Three posts stand on the hollow cross member of a gait trainer's base, and each needs a foot to bolt it down. Two posts are 40 × 60 mm tubes, the longer side across the machine; the third, which carries a fold-down seat, is 80 mm fore and aft by 25 mm across. One foot should suit all three.

The cross member is 120 mm wide fore and aft. Measured from the post's centre, it has crush sleeves for four M10 bolts at ±37 mm fore and aft and ±42 mm across. The worst load is a 100 kg patient dropping onto the seat at twice their weight, 505 mm ahead of the post: 1,010 N m. Yearly need: 180, for indoor use.

The seat post settles this plate. Its tube is only 25 mm across, so the bolts sit 29.5 mm outside its wall and bend the plate there.

The plate tips about its front edge, roughly 85 mm from the rear bolts, so each rear bolt pulls 1,010 / 0.085 / 2 = 5.9 kN. Over 29.5 mm that is 175 N m, on about 50 mm of plate width. At 8 mm thick the stress is near 330 MPa. That is close to the limit for a rare event, and it is why the material is S355; mild steel would yield.

The outline is 100 × 110 mm with 10 mm corners, leaving 7.5 mm of metal outside each 11 mm bolt hole. It is laser-cut with its holes in one go, tumbled, welded to its post and then powder-coated. It is the same turned over or end for end, but not by a quarter turn, so the post must be welded on with its sides the right way.

The model, in FreeCAD:

```python
"""Post foot."""

import FreeCAD as App
import Part
from FreeCAD import Vector

Z = Vector(0, 0, 1)


def grid(a, b, centre=(0, 0)):
    """Holes a by b apart; a pair if one of the two is 0."""
    return sorted({(centre[0] + i * a / 2, centre[1] + j * b / 2) for i in (-1, 1) for j in (-1, 1)})


CLEARANCE = {2.5: 2.9, 3: 3.4, 4: 4.5, 5: 5.5, 6: 6.6, 8: 9, 10: 11}
POST_FOOT, POST_FOOT_HOLES = (100, 110, 8), grid(74, 84)


def on_z(z, spots):
    return [Vector(x, y, z) for x, y in spots]


def about(size):
    return -size / 2, size / 2


def drill(shape, points, way, d, depth):
    return shape.cut([Part.makeCylinder(d / 2, depth, p, way) for p in points])


def clear(shape, points, way, size, depth):
    return drill(shape, points, way, CLEARANCE[size], depth)


def rounded(a, b, r):
    """A rectangle between two a and two b, with round corners."""
    arcs = [
        Part.makeCircle(r, Vector(a[1] - r, b[1] - r, 0), Z, 0, 90),
        Part.makeCircle(r, Vector(a[0] + r, b[1] - r, 0), Z, 90, 180),
        Part.makeCircle(r, Vector(a[0] + r, b[0] + r, 0), Z, 180, 270),
        Part.makeCircle(r, Vector(a[1] - r, b[0] + r, 0), Z, 270, 360),
    ]
    edges = []
    for arc, following in zip(arcs, arcs[1:] + arcs[:1]):
        edges += [arc, Part.makeLine(arc.Vertexes[-1].Point, following.Vertexes[0].Point)]
    return Part.Face(Part.Wire(edges))


length, width, t = POST_FOOT
part = rounded(about(length), about(width), 10).extrude(Z * t)
part = clear(part, on_z(0, POST_FOOT_HOLES), Z, 10, t)

result = part
Part.show(result)
```
